- Carries a robot's drive wheel and takes its torque from a gearbox. x = 0 is the gearbox's mounting face, positive toward the wheel.
- Gearbox: hollow output, bore 25 with an 8 mm keyway, from x -86 to 0.
- Two 6306 bearings (30 x 72 x 19) at x 14 to 33 and 45 to 64, with a spacer between them.
- Wheel hub: bore 25, keyed 8 x 7, from x 64 to 100. Then a 6 mm washer, a 1 mm tab washer and a KM4 locknut (M20 x 1), which clamps with 18 kN.
- Wheel load: 2200 N at x 106 in the worst case.
- Torque: 100 N m peak, both ways; 191 rpm.
- A lip seal keeps dust off the bearings.
- 800 a year.

The load turns round the shaft and the keyways notch it, so I take heat-treated 42CrMo4, turned from bar, with the keyways milled and the seats ground.

A 37 mm collar at x 1 to 14 stops the inner bearing. The 30 mm seat ends at 63.5, half a millimetre inside the outer bearing's face, so the hub presses on its inner ring and not on the shaft. Hub, rings and spacer are then one clamped stack.

At the hub keyway's start the moment is 2200 × 37.5 = 83 N m. Even without help from the clamped hub that is about 66 MPa in the slotted 25 mm section. 100 N m puts 8 kN on a key, and the 25 mm hub key bears it at about 120 MPa in the shaft. The thread's relief, 18.4 mm across, sees 68 MPa from the nut. A 4 mm slot along the thread takes the tab washer.

The part in FreeCAD (millimetres):

```python
"""Drive shaft. Here x runs from the robot's middle: the gearbox's mounting face, the brief's x = 0, is at x = 220."""

import FreeCAD as App
import Part
from FreeCAD import Vector

ARM_X = 230
BEARING = (30, 72, 19)
BEARING_PITCH = 31
SHOULDER = (64, 4)
BEARING_X = ARM_X + SHOULDER[1]
PLATE_T = 10
HUB_X = 299
PILOT_L = 9
HUB_FACE = HUB_X + 12
HUB_END, SHAFT_X = HUB_FACE + PILOT_L, (134, 337)
HUB_WASHER = (21, 50, 6)                                                         # DIN 6340: it carries the locknut's 18 kN across the hub's bore
NUT_X = HUB_END + HUB_WASHER[2]
SHAFT_D, SHAFT_COLLAR, SHAFT_THREAD, KEY = 25, 37, 20, (8, 7, 4)                 # DIN 6885 key: width, height, depth in the shaft
GEAR_KEY, HUB_KEY = (180, 56), (301, 25)                                         # middle and length


def slot(x1, x2, width, z, height):
    """A round-ended slot along x, between the end centres x1 and x2, from z upwards."""
    r = width / 2
    edges = [
        Part.LineSegment(Vector(x1, -r, z), Vector(x2, -r, z)).toShape(),
        Part.Arc(Vector(x2, -r, z), Vector(x2 + r, 0, z), Vector(x2, r, z)).toShape(),
        Part.LineSegment(Vector(x2, r, z), Vector(x1, r, z)).toShape(),
        Part.Arc(Vector(x1, r, z), Vector(x1 - r, 0, z), Vector(x1, -r, z)).toShape(),
    ]
    return Part.Face(Part.Wire(edges)).extrude(Vector(0, 0, height))


BEARING_END = BEARING_X + BEARING_PITCH + BEARING[2]
SEAT_D, FIT_D, COLLAR_X, RELIEF_X, TAB_SLOT = BEARING[0] + 0.01, SHAFT_D - 0.02, ARM_X - PLATE_T + 1, HUB_END - 3, (4, 1.5)
SHAFT_PROFILE = [(0, SHAFT_X[0]), (FIT_D / 2 - 1, SHAFT_X[0]), (FIT_D / 2, SHAFT_X[0] + 1), (FIT_D / 2, COLLAR_X), (SHAFT_COLLAR / 2, COLLAR_X), (SHAFT_COLLAR / 2, BEARING_X),
                 (SEAT_D / 2, BEARING_X), (SEAT_D / 2, BEARING_END - 1.5), (SEAT_D / 2 - 1, BEARING_END - 0.5), (FIT_D / 2, BEARING_END - 0.5), (FIT_D / 2, RELIEF_X - 1),
                 (FIT_D / 2 - 1, RELIEF_X), (SHAFT_THREAD / 2 - 0.8, RELIEF_X), (SHAFT_THREAD / 2 - 0.8, RELIEF_X + 2), (SHAFT_THREAD / 2, RELIEF_X + 2),
                 (SHAFT_THREAD / 2, SHAFT_X[1] - 1), (SHAFT_THREAD / 2 - 1, SHAFT_X[1]), (0, SHAFT_X[1])]
KEY_FLOOR = SHAFT_D / 2 - KEY[2]

points = [Vector(x, radius, 0) for radius, x in SHAFT_PROFILE]
profile = Part.Face(Part.makePolygon(points + [points[0]]))
shaft = profile.revolve(Vector(0, 0, 0), Vector(1, 0, 0), 360)

for middle, length in (GEAR_KEY, HUB_KEY):
    reach = (length - KEY[0]) / 2
    shaft = shaft.cut(slot(middle - reach, middle + reach, KEY[0], KEY_FLOOR, KEY[1]))

# for the tab washer: open at the shaft's end
shaft = shaft.cut(slot(NUT_X, 2 * SHAFT_X[1] - NUT_X, TAB_SLOT[0], SHAFT_THREAD / 2 - TAB_SLOT[1], 2 * TAB_SLOT[1]))

result = shaft
Part.show(result)
```
